- Carries a drone's winch motor and the far end of its drum.
- Datum: on the frame plate, under the drum's axis, at the gearbox face. F runs forward along the axis, X toward the aircraft's middle.
- Axis: 31 mm above the plate.
- Fixing holes, 3.4 mm, at (X, F): (-27, -39.5), (-27, 3.5), (47, 70). Under the axis the plate is open from F = 14 to 117.
- Gearbox: 40 mm wide, reaching 18 mm below the axis; boss 13 mm; M4 threads at X = ±15, 13 mm below and 35 mm above the axis. Shaft 8 mm, 15 mm long.
- Drum: 48 mm across, F = 5 to 50. Its far end turns on a 5 mm pin, 36 mm long, 13 mm of it in the drum.
- The drum must come out with the motor in place.
- Line load 95 N down, at X = 17 and between F = 17 and 47. 10 a year.

With the line at the drum's far end, nearly all of the 95 N falls on the pin, above an opening in the plate. The bracket has to bridge it.

Its floor is therefore 12 mm deep. The strip under the pin's post is 14 mm wide. If the nearest foot, 47 mm away, took everything, the stress would be 95 x 47 / 336 = 13 MPa, which PA12 bears. The bolt holes are counterbored to leave 4 mm under the heads.

The gearbox bolts to a 4 mm wall. The post is 12 mm thick and stands 11 mm ahead of the drum. The drum overlaps the shaft by 10 mm, so it slides forward off the shaft and lifts out once the glued-in pin and the drum's fixing to the shaft are out. Between drum and post, 36 - 13 - 12 = 11 mm of the pin is bare. Warmed to soften the glue, it is gripped there with pliers, turned loose and worked out forward through the post. An opening in the floor lets the 48 mm flanges turn and the line through.

Sintering gives floor, wall and post in one piece, with the pin's bore in line with the motor.

CAD program (OpenSCAD, mm):

```openscad
// Winch bracket. Bolted to the frame plate at three points; its deep floor carries the post across the plate's opening.
// The origin is on the ground under the aircraft's centre, with z up. The brief's datum is at (-117, -18, 562.5); its X runs along +x, its F along -y.
// The drum drops in beside the post, slides onto the motor's shaft, and runs on the post's pin.

$fn = 96;
eps = 0.01;

CLEAR_3 = 3.4;
CLEAR_4 = 4.5;
ARM_Z = 544;
PLATE_T = 1.5;
ROOT_SQ = 34;
UPPER_Z = ARM_Z + ROOT_SQ / 2;
TOP_Z = UPPER_Z + PLATE_T;
PILLAR_OUT = [144, 21.5];
PILLAR_IN = [70, 88];
PIN_D = 5;
LINE_AT = [-100, -50];
DRUM_W = 30;
DRUM_RIM = 3;
DRUM_HUB = 9;
LINE_R = 17;
WINCH_H = 31;
WINCH_WALL = 4;
WINCH_SLIDE = 11;
WINCH_POST = 12;
// the bracket's floor, and what is left of it under the bolts' heads
WINCH_FLOOR = 12;
WINCH_FOOT_T = 4;
WINCH_SCREWS = [for (x = [-15, 15], y = [-13, 35]) [x, y]];
SIDES = [1, -1];

WINCH_FEET = [
    for (s = SIDES) [-PILLAR_OUT[0], s * PILLAR_OUT[1]],
    [-PILLAR_IN[0], -PILLAR_IN[1]]
];
DRUM_Z0 = WINCH_WALL + 1;
DRUM_Z1 = DRUM_Z0 + DRUM_HUB + DRUM_W + 2 * DRUM_RIM;
DRUM_MIDDLE = DRUM_Z1 - DRUM_RIM - DRUM_W / 2;
POST_Z1 = DRUM_Z1 + WINCH_SLIDE + WINCH_POST;
WINCH = [LINE_AT[0] - LINE_R, LINE_AT[1] + DRUM_MIDDLE, TOP_Z + WINCH_H];

x = WINCH[0];
y = WINCH[1];
x0 = WINCH_FEET[0][0];
y1 = WINCH_FEET[0][1];
x1 = WINCH_FEET[2][0];
y0 = WINCH_FEET[2][1];
front = y - POST_Z1;
floor_z = TOP_Z + WINCH_FLOOR;


function xy(p) = [p[0], p[1]];
function unit(v) = v / norm(v);

// The arc that rounds corner p, on the way from a to b.
function arc(a, p, b, r) =
    let (
        u = unit(a - p),
        v = unit(b - p),
        half = acos(u * v) / 2,
        centre = p + unit(u + v) * r / sin(half),
        start = p + u * r / tan(half) - centre,
        from = atan2(start[1], start[0]),
        sweep = sign(cross(-u, v)) * (180 - 2 * half),
        n = ceil($fn * abs(sweep) / 360)
    )
    [for (i = [0 : n]) centre + r * [cos(from + sweep * i / n), sin(from + sweep * i / n)]];

// A flat face through corners [x, y] or [x, y, corner radius].
module outline(points) {
    n = len(points);
    polygon([
        for (i = [0 : n - 1])
            let (p = points[i])
            each len(p) == 3
                ? arc(xy(points[(i + n - 1) % n]), xy(p), xy(points[(i + 1) % n]), p[2])
                : [p]
    ]);
}

function rounded(points, radius) = [for (p = points) [p[0], p[1], radius]];

module prism(points, z0, z1) {
    translate([0, 0, z0])
        linear_extrude(z1 - z0)
            outline(points);
}

module block(x0, x1, y0, y1, z0, z1, r) {
    prism(rounded([[x0, y0], [x1, y0], [x1, y1], [x0, y1]], r), z0, z1);
}

module rod(d, z0, z1) {
    translate([0, 0, z0])
        cylinder(d = d, h = z1 - z0);
}

module holes(d, spots, z0, z1) {
    for (p = spots)
        translate(p)
            rod(d, z0, z1);
}

// On the drum's axis, with z towards the post and y up.
module at_winch() {
    translate(WINCH)
        rotate([90, 0, 0])
            children();
}

module base() {
    difference() {
        prism(rounded([
            [x0 - 6, y1 + 6],
            [x0 - 6, y - DRUM_Z1 - 10],
            [x - 20, front - 2],
            [x1 + 6, front - 2],
            [x1 + 6, y0 + 10],
            [x + 28, y - 8],
            [x + 28, y1 + 6]
        ], 5), TOP_Z, floor_z);
        block(x - 18, x + LINE_R + 8, y - DRUM_Z1 - WINCH_SLIDE, y - DRUM_Z0,
              TOP_Z - eps, floor_z + eps, r = 5);
        block(x - 18, x + 18, y + 6, y1 - 2, TOP_Z - eps, floor_z + eps, r = 5);
    }
}

module wall() {
    prism([[-22, 1 - WINCH_H], [22, 1 - WINCH_H], [22, 42, 6], [-22, 42, 6]], 0, WINCH_WALL);
}

module post() {
    prism([[-10, 1 - WINCH_H], [10, 1 - WINCH_H], [7, 7, 5], [-7, 7, 5]],
          POST_Z1 - WINCH_POST, POST_Z1);
}

difference() {
    union() {
        base();
        at_winch() {
            wall();
            post();
        }
    }
    at_winch() {
        rod(14, -eps, WINCH_WALL + eps);
        holes(CLEAR_4, WINCH_SCREWS, -eps, WINCH_WALL + eps);
        rod(PIN_D, POST_Z1 - WINCH_POST - eps, POST_Z1 + eps);
    }
    holes(CLEAR_3, WINCH_FEET, TOP_Z - eps, floor_z + eps);
    holes(6.6, WINCH_FEET, TOP_Z + WINCH_FOOT_T, floor_z + eps);
}
```
